Users of a spring-balanced monitor arm set it for their monitor's weight, and a pointer inside the elbow shows the setting. This part closes the opening in front of the pointer and carries the scale.

Datum: the axis of the elbow's 40 mm round column, heights from its foot.

- The column has a curved recess at the rear, 28 mm wide and 34 high with 3.5 mm corners, centred at 33 mm. Its floor lies at 18.3 mm radius.
- Behind the floor is an opening 26.4 × 32 mm.
- Behind one long edge, the left one seen from the rear, there is also a pocket, 4 mm wide and 7 high, which reaches forward to 10.5 mm behind the axis. It is free to use.
- The pointer's tip moves from 45 mm height (lightest) to 22 mm (heaviest), in a straight line. This line leans 15° from upright: the tip is 16 mm behind the axis at the top and 10 mm at the bottom. Five even marks are wanted.
- The part must look clean from outside and stay in place when wiped.
- 20,000 a year, indoor use.

The pointer must be seen through it, so this is a clear moulding in smoked polycarbonate. It is a curved shell 2 mm thick, from 18.3 to 20.3 mm radius, which fills the recess and stands 0.3 mm proud of the column. The outline is 0.1 mm smaller than the recess all round, and the part is glued in.

Five grooves, 6 mm wide and 0.8 high, are moulded into the outer face. They are 5.8 mm apart in height, a quarter of the pointer's movement each, so the first and last match the ends of its travel. They read true only at eye level: the pointer's tip lies 4 mm behind the outer face at the top mark, but 10 mm at the bottom one. To an eye that looks down at 30°, the heaviest setting seems nearly one mark too light.

A gate leaves a mark, and on a small clear part it would show on any visible face or edge. The plastic therefore enters through a pad, 2 mm wide and 5 high, behind one long edge. The pad sits in the free pocket with 1 mm to spare in front, so the gate's stub needs no careful trimming.

The part in FreeCAD (millimetres):

```python
"""Gauge window."""

import FreeCAD as App
import Part
from FreeCAD import Vector

R = 20  # post, arms, elbow and head all share one 40 mm section
PIVOT = (14, 67)  # upper rear pivot, from the elbow's axis and foot
ADJUST_LEAN = 15
ADJUST = App.Placement(
    Vector(-0.5, 0, 54.3), App.Rotation(Vector(0, 1, 0), -ADJUST_LEAN)
)  # the adjusting screw's axis, at the slider's highest place
SLIDER_TRAVEL = 24
POINTER = (-17.5, -5)
WINDOW_W = 28
WINDOW_H = 34
WINDOW_Z = 33
GATE_X = -11.5
GATE_PAD = (3, 2, 5)


def flat(x, z):
    """The place of a point of a side profile."""
    return Vector(x, 0, z)


def window_blank(inset):
    width = WINDOW_W - 2 * inset
    height = WINDOW_H - 2 * inset
    blank = Part.makeBox(
        11, width, height, Vector(-R - 1, -width / 2, WINDOW_Z - height / 2)
    )
    edges = [e for e in blank.Edges if e.BoundBox.XLength > 1]
    return blank.makeFillet(3.5 - inset, edges)


shell = Part.makeCylinder(R + 0.3, PIVOT[1]).cut(
    Part.makeCylinder(R - 1.7, PIVOT[1])
)

tick_heights = [
    ADJUST.multVec(flat(POINTER[0], POINTER[1] - k * SLIDER_TRAVEL / 4)).z
    for k in range(5)
]
ticks = [
    Part.makeBox(1, 6, 0.8, Vector(-R - 0.9, -3, z - 0.4))
    for z in tick_heights
]

gate_pad = Part.makeBox(
    *GATE_PAD,
    Vector(
        GATE_X - GATE_PAD[0],
        WINDOW_W / 2 - 0.1 - GATE_PAD[1],
        WINDOW_Z - GATE_PAD[2] / 2,
    ),
)

window = window_blank(0.1).common(shell).cut(ticks).fuse(gate_pad).removeSplitter()

result = window
Part.show(result)
```
